A small round floor robot has an opening in the front of its chassis; this part closes it and holds a cliff sensor board that looks down at the floor, ten a year, in dust and light knocks. Heights are from the floor, depths from the opening's flat seat: the opening is 51.4 mm wide up to 53.2 mm high and 56.4 mm wide between 13 and 38 mm, and two chassis posts, 21 mm either side of the middle and 6.5 mm behind the seat, end at 18 mm. The board (26 x 10 x 1.6 mm) lies at 35 mm, centred 7.5 mm ahead, backed by two chassis tongues, with lamp and eye parted 5.6 mm right of the middle and a lead arriving from outside at 48 mm; a leaf spring 8 mm high and 0.3 mm thick lies on the seat at 29 mm with screw heads 1.8 mm high 12 mm either side, and a 0.5 mm steel clip, 35 mm wide, with 4 mm windows 8 mm back in its 12.5 mm legs, snaps on the front from 23 to 34 mm.

The shape is a box full of slots and undercuts, needed ten times a year, so I sinter it in PA12, upright.

The body is 51 mm wide, or 56 mm at its foot, which leaves 0.2 mm a side, and stands 14.5 mm ahead of the seat. The board slides in from behind along slots 26.4 mm wide and 2 mm high; the chassis tongues then close the way back. Ahead, the front wall stops it with 0.2 mm of room. That wall is 1.8 mm thick there and stays closed above the clip: a window 37 mm wide from 34 to 39 mm high would lie right before the 26 mm board and let it slide forward into it.

Below the board a shaft 22 mm wide opens to the floor, with a 1 mm baffle between lamp and eye, meant to let light reach the eye only by way of the floor. If it stopped at the room for the screw heads, 3 mm from the seat between 26 and 32 mm high, it would leave a gap of 2.7 mm to the bright leaf spring, and lamp light that crosses there can pass for a floor where there is a drop. So the baffle runs on through that room to 0.5 mm from the seat, 0.2 mm clear of the spring. Of two slots through the brow, one lets the lead in from outside.

Save at the baffle, the back is relieved by 1 mm for the leaf spring and by 3 mm for its screw heads. Slits at the front take the clip's legs, and ramped barbs 0.5 mm high catch its windows.

Two ears reach back under the posts. Their 2.9 mm screws sit in 2.5 mm deep counterbores, so the 2.4 mm heads stay above the underside.

The model, in FreeCAD:

```python
"""Nose block. z is the height from the floor; the seat is at y = -153.5, ahead is -y and the robot's right is -x."""

import FreeCAD as App
import Part
from FreeCAD import Vector

SIDES = (1, -1)
PLAY = 0.2  # room at each printed face
CATCH_GAP = 0.3  # room behind a barb
PCB = 1.6
CASE_SCREW_HEAD, CASE_SCREW_CLEAR = 5.5, 3.2
WALL = 2.5
FLOOR_Z = 13
NOSE_BACK, NOSE_FRONT, NOSE_HALF, NOSE_TOP, NOSE_BROW = -153.5, -168, 25.5, 47, 53
NOSE_EARS, NOSE_EAR_TOP = [(s * 21, -147) for s in SIDES], 18
NOSE_BOARD = (0, -161, 35)
STRIP = 0.5
CLIP_HALF = 17.5
CLIP_Z = (23, 34)
CLIP_DEEP = 12.5
CLIP_WINDOW = 4
CLIP_CATCH_Y, CLIP_BARB = NOSE_FRONT + 8, 0.5
LEAF_Z = 29
LEAF_HIGH = 8
LEAF_THICK = 0.3
LEAF_HOLE_X = 12
CLIFF_BOARD = (26, 10)
CLIFF_BAFFLE = -5.6


def block(x, y, z, at=(0, 0, 0)):
    """A box, measured from a place; a single number is a width about 0."""
    spans = [sorted(span) if isinstance(span, tuple) else (-span / 2, span / 2) for span in (x, y, z)]
    corner = Vector(*[span[0] for span in spans]) + Vector(*at)
    return Part.makeBox(*[span[1] - span[0] for span in spans], corner)


def rod(d, span, at):
    """An upright round hole at a point."""
    return Part.makeCylinder(d / 2, span[1] - span[0], Vector(at[0], at[1], span[0]))


def outline(points, z):
    corners = [Vector(x, y, z) for x, y in points]
    return Part.Face(Part.makePolygon(corners + corners[:1]))


def make_nose_block():
    board_x, board_y, board_z = NOSE_BOARD
    face = board_y - CLIFF_BOARD[1] / 2 - PLAY
    nose = block(2 * NOSE_HALF, (NOSE_FRONT, NOSE_BACK), (FLOOR_Z, NOSE_TOP))
    nose = nose.fuse(block(2 * (NOSE_HALF + WALL), (NOSE_FRONT, NOSE_BACK), (FLOOR_Z, LEAF_Z - LEAF_HIGH / 2 - 0.5))).removeSplitter()
    front_edge = [e for e in nose.Edges
                  if abs(e.CenterOfMass.y - NOSE_FRONT) < 1e-4 and abs(e.CenterOfMass.z - FLOOR_Z) < 1e-4]
    nose = nose.makeChamfer(2.5, front_edge)
    nose = nose.fuse(block(2 * NOSE_HALF, (NOSE_FRONT + 4, NOSE_BACK), (NOSE_TOP, NOSE_BROW))).removeSplitter()

    # Two slots in the brow, and the sensor's shaft behind a closed front wall, which stops the board
    for s in SIDES:
        nose = nose.cut(block((s * 7, s * 22), (NOSE_FRONT, NOSE_BACK), (NOSE_TOP, NOSE_BROW - 1.8)))
    nose = nose.cut(block(CLIFF_BOARD[0] - 4, (face, NOSE_BACK), (CLIP_Z[1], CLIP_Z[1] + 5)))
    nose = nose.cut(block(CLIFF_BOARD[0] - 4, (face + 0.6, NOSE_BACK), (FLOOR_Z, CLIP_Z[1])))
    nose = nose.cut(block(CLIFF_BOARD[0] - 4, (NOSE_FRONT + 6, NOSE_BACK), (CLIP_Z[1], NOSE_BROW - 1.8)))
    nose = nose.cut(block(CLIFF_BOARD[0] + 2 * PLAY, (face, NOSE_BACK), (board_z, board_z + PCB + 2 * PLAY)))
    baffle = (CLIFF_BAFFLE - 0.5, CLIFF_BAFFLE + 0.5)
    nose = nose.fuse(block(baffle, (face, NOSE_BACK), (CLIP_Z[0] - 3, board_z - PLAY))).removeSplitter()

    # Room for the leaf spring and its screws
    leaf = (0, NOSE_BACK, LEAF_Z)
    nose = nose.cut(block(2 * NOSE_HALF, (-1, 0), LEAF_HIGH + 0.6, leaf))
    nose = nose.cut(block(2 * LEAF_HOLE_X + 6, (-3, 0), 6, leaf))
    nose = nose.fuse(block(baffle, (-3, -LEAF_THICK - PLAY), LEAF_HIGH + 0.6, leaf)).removeSplitter()  # the baffle runs on, just clear of the spring

    # Slits and barbs that take the clip
    side = CLIP_HALF - STRIP - 0.05
    barb_half = CLIP_WINDOW / 2 - PLAY
    barb_back = CLIP_CATCH_Y + CLIP_WINDOW / 2 - CATCH_GAP
    for s in SIDES:
        nose = nose.cut(block((s * side, s * (CLIP_HALF + 1)), (NOSE_FRONT, NOSE_FRONT + CLIP_DEEP), (CLIP_Z[0] - PLAY, CLIP_Z[1] + PLAY)))
        nose = nose.cut(block((s * (side - 1), s * side), (NOSE_FRONT, NOSE_FRONT + 1), (CLIP_Z[0] - PLAY, CLIP_Z[1] + PLAY)))
        barb = outline([(s * side, CLIP_CATCH_Y - 1.5), (s * (side + CLIP_BARB), CLIP_CATCH_Y + 1),
                        (s * (side + CLIP_BARB), barb_back), (s * side, barb_back)], sum(CLIP_Z) / 2 - barb_half)
        nose = nose.fuse(barb.extrude(Vector(0, 0, 2 * barb_half))).removeSplitter()

    for x, y in NOSE_EARS:
        nose = nose.fuse(block(9, (NOSE_BACK - y, 4.5), (FLOOR_Z, NOSE_EAR_TOP), (x, y, 0))).removeSplitter()
        nose = nose.cut(rod(CASE_SCREW_HEAD + 0.7, (FLOOR_Z, NOSE_EAR_TOP - WALL), (x, y)))
        nose = nose.cut(rod(CASE_SCREW_CLEAR, (FLOOR_Z, NOSE_EAR_TOP), (x, y)))
    return nose.removeSplitter()


result = make_nose_block()
Part.show(result)
```
